The child's hand holds this part of a toy mallet, which drives pegs into a low bench.

Measured from the floor of the socket in the mallet's head:

- The socket is 16 mm across and 20 mm deep to the outermost point of the head's side. The head is a 28 mm cylinder with the socket square to its axis, so the mouth dips 2.5 mm at two sides.
- The head's axis is 6 mm from the socket's floor. When the head is over the farthest peg, the bench's front edge is 62 mm from that axis, and a hand needs at least 80 mm of grip beyond the edge.

The joint must bear a 90 N pull and 0.34 N m of twist. The handle may weigh 30 g at most. It is brightly coloured, right up to the head. It will be chewed and dropped. If it comes loose, it must be longer than 57.1 mm. Make 20,000 a year.

Reach sets the length. From the socket's floor to the bench's edge is 6 + 62 = 68 mm, and a total of 162 mm leaves 94 mm for the hand. That is also far too long to be a small part.

The socket suits 16 mm beech dowel, a stock size, so only the ends need turning. The handle weighs about 23 g.

The last 17 mm are left unpainted and turned down to 15.8 mm, which gives 0.1 mm all round for glue. The painted shank enters the socket by 3 mm. This covers the 2.5 mm dip of the mouth, so no bare wood shows, and steadies the handle while the glue sets.

The bare length, less its chamfer, offers about 770 mm². A 90 N pull loads it with 0.12 MPa and the twist with about 0.06 MPa. The 1.5 mm chamfer eases entry and leaves a pocket for surplus glue. The free end is rounded to 2 mm.

The model, in CadQuery:

```python
"""Mallet handle. The tenon's end is z = 0."""

import cadquery as cq

GLUE_PLAY = 0.2  # across each glued fit
HANDLE_D = 16
HANDLE_L = 162
HANDLE_RIM_R = 2
SOCKET_DEEP = 20
TENON_D = HANDLE_D - GLUE_PLAY
TENON_L = SOCKET_DEEP - 3  # bare; the painted shank runs on into the head all round
TENON_LEAD = 1.5  # chamfer that leaves room for glue

result = (
    cq.Workplane("XY")
    .circle(TENON_D / 2)
    .extrude(TENON_L)
    .union(
        cq.Workplane("XY", origin=(0, 0, TENON_L))
        .circle(HANDLE_D / 2)
        .extrude(HANDLE_L - TENON_L)
    )
    .faces("<Z")
    .edges()
    .chamfer(TENON_LEAD)
    .faces(">Z")
    .edges()
    .fillet(HANDLE_RIM_R)
)
```
